Four uprights hold two plates 655 mm apart in a robot's column. Two of them guide a lift, the other two carry air ducts. One part is wanted for all four places, and one stands upside down. Datum: middle of the lower end, z up.
- Each end: M6 screws at (0, ±11) and 4 mm dowels at (6, ±16), 8 deep.
- Lift rail, 15 mm wide, centred on x = 0, lies on a seat at y = -20. Ten M4 screws at 60 mm pitch, centred on the length. It must lie straight against a side register.
- Duct or cable ties on the face at x = 10: M4 at y = 0, heights 46, 186, 368, 548 and 594.
- A push on the robot's handle brings 75 N sideways to each upright's top.
- 1,600 a year, dry indoor use.

At 1,600 a year an own extrusion section is worthwhile, since it brings most features along the whole length for free. The section is 20 x 40 mm, with a 10 x 11 hollow and two 5 mm ports that only need tapping M6 at the ends.

With both ends held, 75 N bends it with 75 x 655 / 2 = 24.6 N·m. Across its thin side that gives about 10 MPa, so stiffness and threads decide the walls. The duct's screws find 5 mm of metal, the rail's screws 6.5 mm before they break into a port.

An extruded face is not straight enough for a rail. The section has 0.4 mm of stock there, and a rib 2.4 mm high beside it. Seat, rib and both ends are milled in one set-up. Both ends have the same holes, so the part also works upside down.

The part in build123d (millimetres):

```python
"""Post."""

from build123d import *

CHASSIS_Z = 100
CHASSIS_T = 5
PILLAR_L = 145
DECK_T = 3
PLATE_T = 6
POST_W, POST_D, POST_L, POST_PORTS, POST_THREAD = 20, 40, 655, 22, 18
FENCE_H, SEAT_STOCK = 2.4, 0.4  # the rail lies against this rib; both its faces are milled, with the post's ends
DOWEL_D = 4
DOWEL_DEEP = 8
POST_DOWEL = (6, 16)
RAIL_PITCH = 60
RAIL_HOLES = 10
DUCT_SCREWS_Z, CELL_SCREWS_Z, OZONE_SCREW_Z = (450, 590), (772, 952), 998
RAIL_W = 15
CHASSIS_TOP = CHASSIS_Z + CHASSIS_T
DECK_Z = CHASSIS_TOP + PILLAR_L
DECK_TOP = DECK_Z + DECK_T
LOWER_Z = DECK_TOP + PILLAR_L
LOWER_TOP = LOWER_Z + PLATE_T
UP, DOWN, FRONT, BACK, RIGHT, LEFT = (0, 0, 1), (0, 0, -1), (0, 1, 0), (0, -1, 0), (1, 0, 0), (-1, 0, 0)
CORE = {3: 2.5, 4: 3.3, 5: 4.2, 6: 5, 8: 6.8, 10: 8.5}  # tap drills


def pair(x, y):
    return [(x, y), (-x, y)]


def seat(x, y, z, way=UP):
    """A place whose z points that way."""
    return Location(Plane((x, y, z), FRONT if way in (RIGHT, LEFT) else RIGHT, way))


def level(z):
    return Plane.XY.offset(z)


def outline(*corners):
    """A face from its corners (x, y), or (x, y, radius) where they are round."""
    with BuildSketch() as sketch:
        with BuildLine():
            Polyline(*[corner[:2] for corner in corners], close=True)
        make_face()
        for x, y, radius in (corner for corner in corners if len(corner) > 2):
            fillet(sketch.vertices().sort_by_distance((x, y, 0))[0], radius)
    return sketch.sketch


def revolved(*corners, arc=360):
    """A solid about z from its half section (r, z); a part of a turn is centred on +y."""
    with BuildPart() as solid:
        with BuildSketch(Plane.XZ.rotated((0, 0, 90 - arc / 2 if arc < 360 else 0))):
            add(outline(*corners))
        revolve(axis=Axis.Z, revolution_arc=arc)
    return solid.part


def slab(width, length, low, high, middle=(0, 0), radius=0):
    with BuildPart() as solid:
        with BuildSketch(level(low)):
            with Locations(middle):
                RectangleRounded(width, length, radius) if radius else Rectangle(width, length)
        extrude(amount=high - low)
    return solid.part


def holes(diameter, places, depth=None):
    """Holes in the part being built: through along z at spots (x, y), or that far each way from places."""
    with Locations(*places):
        Hole(diameter / 2, depth)


RAIL_STEPS = [(k - (RAIL_HOLES - 1) / 2) * RAIL_PITCH for k in range(RAIL_HOLES)]
POST_RAIL_PLACES = [seat(0, -POST_D / 2, POST_L / 2 + step, BACK) for step in RAIL_STEPS]
POST_DUCT_PLACES = [seat(POST_W / 2, 0, z - LOWER_TOP, RIGHT) for z in (*DUCT_SCREWS_Z, *CELL_SCREWS_Z, OZONE_SCREW_Z)]
POST_DOWEL_PLACES = [seat(POST_DOWEL[0], y, z, way) for y, _ in pair(POST_DOWEL[1], 0) for z, way in ((0, DOWN), (POST_L, UP))]
POST_ENDS = [seat(0, y, z, way) for y, _ in pair(POST_PORTS / 2, 0) for z, way in ((0, DOWN), (POST_L, UP))]
POST_RAIL_DEPTH = POST_D / 2 - POST_PORTS / 2


def post_section():
    """As extruded, with stock on the rail's seat."""
    x, y, fence = POST_W / 2, POST_D / 2, RAIL_W / 2 - SEAT_STOCK
    with BuildSketch() as section:
        add(outline((x, y, 1.5), (-x, y, 1.5), (-x, -y - SEAT_STOCK, 1.5), (fence, -y - SEAT_STOCK), (fence, -y - FENCE_H), (x, -y - FENCE_H, 1)))
        RectangleRounded(10, 11, 1.5, mode=Mode.SUBTRACT)
        with GridLocations(0, POST_PORTS, 1, 2):
            Circle(CORE[6] / 2, mode=Mode.SUBTRACT)
    return section.sketch


r, deep = DOWEL_D / 2, DOWEL_DEEP + 0.5
dowel_hole = revolved((0, 0), (0, -deep - 0.6 * r), (r, -deep), (r, 0))
with BuildPart() as post:
    extrude(post_section(), POST_L, UP)
    add(slab(POST_W, 2 * FENCE_H, 0, POST_L, ((RAIL_W - POST_W) / 2, -POST_D / 2 - FENCE_H)), mode=Mode.SUBTRACT)
    add([place * dowel_hole for place in POST_DOWEL_PLACES], mode=Mode.SUBTRACT)
    holes(6, POST_ENDS, POST_THREAD)
    holes(4, POST_RAIL_PLACES, POST_RAIL_DEPTH)
    holes(4, POST_DUCT_PLACES, POST_W / 2)

result = post.part
```
